- Spans a pair of drone legs and carries half of the battery box and payload rack.
- Positions are from the aircraft's middle, to left and right.
- Leg fittings: sockets of 25.1 mm bore, open from 214.7 mm to a floor at 249.7 mm. A 4 mm hole crosses each at 228.7 mm, fore and aft. The legs' axes are at 270.7 mm.
- Clamps for box and rack: 25 mm bore, 12 mm wide, at 142 mm.
- In a hard landing each clamp presses down with 625 N.
- Exposed to mud and water.
- 240 a year.

Taken as a beam resting on the legs' axes, the tube bends with 625 × (270.7 − 142) mm = 80 N m between the clamps. Sockets and clamps fix the outside at 25 mm, which leaves wall and alloy to choose.

A 1.5 mm wall has a section modulus of 614 mm³, so the stress is 131 MPa. 7075-T6 carries that with ample reserve, and a thicker wall would only add mass.

The tube is 498.3 mm long and anodised. Each end stops 0.5 mm short of its socket's floor. The full 499.3 mm between the floors would leave no play: a tube sawn slightly long would bottom before its pin holes line up with the sockets'. One 4 mm hole near each end takes a pin. Both are drilled level, so under a downward load they sit on the neutral axis. Nothing is welded, and a bent tube can be replaced.

CAD program (build123d, mm):

```python
"""Cross tube. Its z runs along the tube, across the aircraft, from the aircraft's middle; its y runs fore and aft."""

import math
from build123d import *

LEG_D = 25
BAR_WALL = 1.5
LEG_LEAN = 20
LEG_RUN = 900  # from the hub's underside to the skid's axis
SKID_X = 455
TEE_FLOOR = 21
TEE_PIN = 42
CROSS_DOWN = 361  # the cross tubes meet the legs this far down, to pass under the box
CROSS_PLAY = 0.5  # from each end to its socket's floor, so that the pin holes line up first
SPRING_PIN_D = 4  # nominal diameter: that of the drilled hole
LEAN_SIN = math.sin(math.radians(LEG_LEAN))
LEG_TOP_X = SKID_X - LEG_RUN * LEAN_SIN
CROSS_X = LEG_TOP_X + CROSS_DOWN * LEAN_SIN
CROSS_HALF = CROSS_X - TEE_FLOOR - CROSS_PLAY
Y = Vector(0, 1, 0)
Z = Vector(0, 0, 1)
CUT = Mode.SUBTRACT


def rod(at, way, d, length, mode=Mode.ADD):
    add(Solid.make_cylinder(d / 2, length, Plane(origin=at, z_dir=way)), mode=mode)


def bore(at, way, d, depth, lead=0):
    """A hole from at along way, with a lead-in at its mouth."""
    rod(at, way, d, depth, CUT)
    if lead:
        add(Solid.make_cone(d / 2 + lead, d / 2, lead, Plane(origin=at, z_dir=way)), mode=CUT)


def tube(d, inside, z0, z1):
    with BuildPart() as length:
        rod((0, 0, z0), Z, d, z1 - z0)
        bore((0, 0, z0), Z, inside, z1 - z0)
    return length.part


def pin_hole(x, z):
    bore((x, -LEG_D, z), Y, SPRING_PIN_D, 2 * LEG_D)


with BuildPart() as cross:
    add(tube(LEG_D, LEG_D - 2 * BAR_WALL, -CROSS_HALF, CROSS_HALF))
    for s in (-1, 1):
        pin_hole(0, s * (CROSS_X - TEE_PIN))

result = cross.part
```
